This is the insulating body of a panel-mounted holder for two bolt-down fuses. Datum: centre of the panel face, x along the fuses, z up; mm.

- Hold four M8 steel studs at x ±25.4, y ±18. Each has a 14 collar, top at z 14.5, over a hexagon 16 across flats from z 10 to 3. Torque is 12 Nm, once 18. Clamping must not load the plastic.
- Clear fuse bodies, 28 x 19, midway between studs, down to z 10.
- Seat a cover rim, 84.6 x 70.6, at z 9.5. Its snap tabs, 9 long at x ±23, reach y ±36.5 and 2.6 below the rim. Its long walls, 2.3 thick, flex 1 inward.
- Admit its exit walls, 2.5 thick, at y ±5.25 and ±30.75; the outer ones swing 0.7 inward.
- Take M6 screws from above, within 140 x 85.
- Fuses give 20 W each; UL 94 V-0.
- 30,000 a year.

Torque and heat decide the material: glass-filled nylon, PA6-GF30 V0, injection moulded round the studs. The hexagons press on it with 40 MPa at 12 Nm and 60 at 18, against about 100 cold. Below each head lie 3 mm of plastic. The seats stop at z 14.2, 0.3 below the collars' tops, so nuts clamp on steel.

The cover's groove is 85.2 x 72.6. Four catches stand 0.8 into it and leave the tabs 1 mm of hook. Openings below them let the mould's core form their undersides without slides.

End notches are 3.1 wide for the inner exit walls and 3.9 for the outer ones, with the extra width inward for their swing.

Troughs with floors at z 5.5 clear the fuses. The body's underside is cored to walls of about 2.5 and ribbed. The body is 76 wide, which leaves no room for ears at its sides within 85, so four slotted ears stand at the ends, 125 over all.

CAD program (build123d, mm):

```python
"""Base."""

from build123d import *

DRAFT = 1
FINE_DRAFT = 0.5
PLAY = 0.3
FUSE_PITCH, ROW_PITCH = 50.8, 36
THREAD_D = 8
STUD_L, STUD_CHAMFER, STUD_R = 22, 0.7, 0.2
SHOULDER_Z = 14.5
COLLAR_D, COLLAR_H = 14, 4.5  # the nut clamps against this, not against plastic
HEAD_AF, HEAD_H = 16, 7  # buried hexagon, against turning and pulling out: 40 MPa on its flanks at 12 Nm
HEAD_ANGLE = 30  # a flat faces the trough
BODY_L, BODY_W, BODY_H, BODY_R = 94, 76, 12, 0.8
EDGE_R = 0.3
EAR_X, EAR_D = 53.5, 18
EAR_Y = (BODY_W - EAR_D) / 2
EAR_H, EAR_ROOT_H, EAR_SWEEP, EAR_R = 6.3, 11, 14, 1.5
SCREW_SLOT_L, SCREW_SLOT_W = 10, 7  # M6, ISO 273 coarse; an ISO 4762 head can shift 1.4 each way, a 12 washer stays central
RECESS_D, RECESS_Z = 12.8, 3
GROOVE_L, GROOVE_W, GROOVE_R, GROOVE_Z = 85.2, 72.6, 3, 9.5
DECK_L, DECK_W, DECK_Z = 80.4, 62.6, 12.5
LIP_T, LIP_Z = 1.3, 13.2
LIP_GAP_X, LIP_GAP_W = 36, 3
JOG_X, JOG_DEPTH, JOG_ANGLE = 13, 1.3, 40  # the lip steps in behind each catch, and stays so to the corner
TROUGH_L, TROUGH_FLOOR_L, TROUGH_Z, DIVIDER_W = 35, 17, 5.5, 12
SEAT_D, SEAT_Z = 17, SHOULDER_Z - PLAY
CATCH_L, CATCH_DEPTH = 18, 0.8
WALL, RIB_T, BOSS_T, CORE_R = 2.5, 1.6, 3, 0.7  # cored underside
COVER_W = 70.6
COVER_T = 1.8
HOOD_W = 26.6
BEAD_H = 0.7
NOTCH_PITCH, NOTCH_W = HOOD_W - COVER_T + BEAD_H, COVER_T + BEAD_H + 2 * PLAY
HOOD_SWING = 0.8  # added room for the hoods' outer walls, which swing inward as the barbs pass their catches
TAB_PITCH = 46
TAB_L = 9
BARB = 1.2
STUDS = [(i * FUSE_PITCH / 2, j * ROW_PITCH / 2) for i in (-1, 1) for j in (-1, 1)]
STUD_PLACES = [Location((x, y, SHOULDER_Z), (0, 0, HEAD_ANGLE)) for x, y in STUDS]


def jogged(length, width, pitch, jog_length, depth, radius=0):
    """A rectangle whose long sides each step in twice."""
    with BuildSketch(mode=Mode.PRIVATE) as plan:
        Rectangle(length, width)
        if radius:
            fillet(plan.vertices(), radius)
        with Locations((-pitch / 2, -width / 2), (pitch / 2, -width / 2)):
            jogs = Trapezoid(jog_length, depth, JOG_ANGLE, align=(Align.CENTER, Align.MIN), mode=Mode.SUBTRACT)
        mirror(jogs, Plane.XZ, mode=Mode.SUBTRACT)
    return plan.sketch


def ears():
    """Four mounting ears whose tops sweep up to the body."""
    root, tip = BODY_L / 2 - 1, EAR_X + EAR_D / 2
    with BuildPart(mode=Mode.PRIVATE) as ear:
        with BuildSketch(), Locations((0, EAR_Y)):
            SlotOverall(2 * tip, EAR_D)
        extrude(amount=BODY_H, taper=DRAFT)
        with BuildSketch(Plane.XZ):
            with BuildLine():
                Polyline((root, EAR_ROOT_H), (root, 0), (tip + 1, 0), (tip + 1, EAR_H), (root + EAR_SWEEP, EAR_H))
                TangentArc((root + EAR_SWEEP, EAR_H), (root, EAR_ROOT_H), tangent=(-1, 0))
            make_face()
        extrude(amount=BODY_W, both=True, mode=Mode.INTERSECT)
        fillet([e for e in ear.edges() if e.center().Z > EAR_H - 1 and e.center().X > root + 1], EAR_R)
        with BuildSketch(Plane.XY.offset(RECESS_Z)), Locations((EAR_X, EAR_Y)):
            Circle(RECESS_D / 2)
        extrude(amount=BODY_H, taper=-DRAFT, mode=Mode.SUBTRACT)
        fillet(ear.edges(Select.NEW), EDGE_R)
        with BuildSketch(Plane.XY.offset(RECESS_Z)), Locations((EAR_X, EAR_Y)):
            SlotOverall(SCREW_SLOT_L, SCREW_SLOT_W)
        extrude(amount=-RECESS_Z, taper=FINE_DRAFT, mode=Mode.SUBTRACT)
        mirror(about=Plane.XZ)
        mirror(about=Plane.YZ)
    return ear.part


def deck_plan(inset=0):
    """The deck's outline, outside or inside its lip."""
    return jogged(DECK_L - 2 * inset, DECK_W - 2 * inset, DECK_L, DECK_L - 2 * (JOG_X - inset), JOG_DEPTH)


def troughs(plan, top, skin=0):
    """The two hollows under the fuse bodies or, with a skin, their shells."""
    with BuildPart(mode=Mode.PRIVATE) as trough:
        with BuildSketch(Plane.XY.offset(top)):
            add(plan)
            Rectangle(BODY_L, DIVIDER_W - 2 * skin, mode=Mode.SUBTRACT)
        extrude(amount=-top, taper=DRAFT)
        mouth, floor = (TROUGH_L + skin) / 2, (TROUGH_FLOOR_L + skin) / 2
        with BuildSketch(Plane.XZ), Locations((0, -skin)):
            Polygon((-floor, TROUGH_Z), (floor, TROUGH_Z), (mouth, DECK_Z), (-mouth, DECK_Z), align=None)
        extrude(amount=BODY_W, both=True, mode=Mode.INTERSECT)
    return trough.part


def catch_windows():
    """Openings under the four catches, which take the cover's barbs"""
    inner, outer = DECK_W / 2, COVER_W / 2 + BARB + PLAY
    with BuildPart(mode=Mode.PRIVATE) as windows:
        with BuildSketch(), GridLocations(TAB_PITCH, inner + outer, 2, 2):
            Rectangle(TAB_L + 4 * PLAY, outer - inner)
        extrude(amount=GROOVE_Z + PLAY, taper=FINE_DRAFT)
    return windows.part


def coring():
    """The hollow of the underside, round trough shells, stud bosses and ribs"""
    ceiling = DECK_Z - WALL
    with BuildSketch(mode=Mode.PRIVATE) as shell_plan:
        Rectangle(DECK_L, DECK_W + LIP_T)
    with BuildPart(mode=Mode.PRIVATE) as room:
        with BuildSketch():
            RectangleRounded(BODY_L - 2 * WALL, BODY_W - 2 * WALL, WALL / 2)
        extrude(amount=GROOVE_Z - WALL, taper=DRAFT)
        fillet(room.edges().group_by(Axis.Z)[-1], CORE_R)
        with BuildSketch():
            RectangleRounded(DECK_L - 2 * WALL, DECK_W - 2 * (JOG_DEPTH + WALL), WALL / 2)
        extrude(amount=ceiling, taper=DRAFT)
        fillet(room.edges().group_by(Axis.Z)[-1], CORE_R)
        add(troughs(shell_plan.sketch, ceiling, WALL), mode=Mode.SUBTRACT)
        with BuildSketch(Plane.XY.offset(ceiling)), Locations(STUDS):
            RegularPolygon(HEAD_AF / 2, 6, major_radius=False, rotation=HEAD_ANGLE)
            offset(amount=BOSS_T)
        extrude(amount=-ceiling, taper=FINE_DRAFT, mode=Mode.SUBTRACT)
        with BuildSketch(Plane.XY.offset(ceiling)), GridLocations(1, ROW_PITCH, 1, 2):
            Rectangle(BODY_L, RIB_T)
        extrude(amount=-ceiling, taper=FINE_DRAFT, mode=Mode.SUBTRACT)
        with BuildSketch(Plane.XY.offset(ceiling)):
            Rectangle(RIB_T, BODY_W)
            with GridLocations(FUSE_PITCH, 1, 2, 1):
                Rectangle(RIB_T, ROW_PITCH)
        extrude(amount=-ceiling, taper=FINE_DRAFT, mode=Mode.SUBTRACT)
        add(catch_windows())
    return room.part


def base_form():
    """The base as the mould forms it, without the room that the studs take."""
    with BuildPart(mode=Mode.PRIVATE) as base:
        with BuildSketch():
            RectangleRounded(BODY_L, BODY_W, BODY_R)
        extrude(amount=BODY_H, taper=DRAFT)
        add(ears())
        # Groove for the cover's rim, with four catches standing into it
        with BuildSketch(Plane.XY.offset(BODY_H)):
            add(jogged(GROOVE_L, GROOVE_W, TAB_PITCH, CATCH_L, CATCH_DEPTH, GROOVE_R))
        extrude(amount=GROOVE_Z - BODY_H, taper=DRAFT, mode=Mode.SUBTRACT)
        with BuildSketch(Plane.XY.offset(BODY_H)):
            with GridLocations(1, ROW_PITCH - NOTCH_PITCH, 1, 2):
                Rectangle(BODY_L + 2 * WALL, NOTCH_W)
            with GridLocations(1, ROW_PITCH + NOTCH_PITCH - HOOD_SWING, 1, 2):
                Rectangle(BODY_L + 2 * WALL, NOTCH_W + HOOD_SWING)
        extrude(amount=GROOVE_Z - BODY_H, taper=DRAFT, mode=Mode.SUBTRACT)
        fillet(base.edges().group_by(Axis.Z)[-1], EDGE_R)
        # Deck, lip with a gap near each corner, and troughs
        with BuildSketch(Plane.XY.offset(GROOVE_Z)):
            add(deck_plan())
        extrude(amount=LIP_Z - GROOVE_Z, taper=DRAFT)
        with BuildSketch(Plane.XY.offset(LIP_Z)):
            add(deck_plan(LIP_T))
        extrude(amount=DECK_Z - LIP_Z, taper=DRAFT, mode=Mode.SUBTRACT)
        with BuildSketch(Plane.XY.offset(LIP_Z)), GridLocations(2 * LIP_GAP_X, 1, 2, 1):
            Rectangle(LIP_GAP_W, DECK_W)
        extrude(amount=DECK_Z - LIP_Z, taper=DRAFT, mode=Mode.SUBTRACT)
        add(troughs(deck_plan(LIP_T), LIP_Z), mode=Mode.SUBTRACT)
        fillet(base.edges().group_by(Axis.Z)[-1], EDGE_R)
        # Raised seats round the studs
        with BuildSketch(Plane.XY.offset(GROOVE_Z)), Locations(STUDS):
            Circle(SEAT_D / 2)
        extrude(amount=SEAT_Z - GROOVE_Z, taper=DRAFT)
        fillet(base.edges().group_by(Axis.Z)[-1], EDGE_R)
        add(coring(), mode=Mode.SUBTRACT)
    return base.part


def make_stud():
    with BuildPart() as stud:
        with BuildSketch(Plane.XY.offset(-COLLAR_H)):
            RegularPolygon(HEAD_AF / 2, 6, major_radius=False)
        extrude(amount=-HEAD_H)
        with BuildSketch():
            Circle(COLLAR_D / 2)
        extrude(amount=-COLLAR_H)
        with BuildSketch():
            Circle(THREAD_D / 2)
        extrude(amount=STUD_L)
        fillet(stud.edges().filter_by(GeomType.CIRCLE).sort_by(Axis.Z)[:-1], STUD_R)
        chamfer(stud.edges().sort_by(Axis.Z)[-1], STUD_CHAMFER)
    return stud.part


with BuildPart() as base:
    add(base_form())
    with Locations(STUD_PLACES):
        add(make_stud(), mode=Mode.SUBTRACT)

result = base.part
```
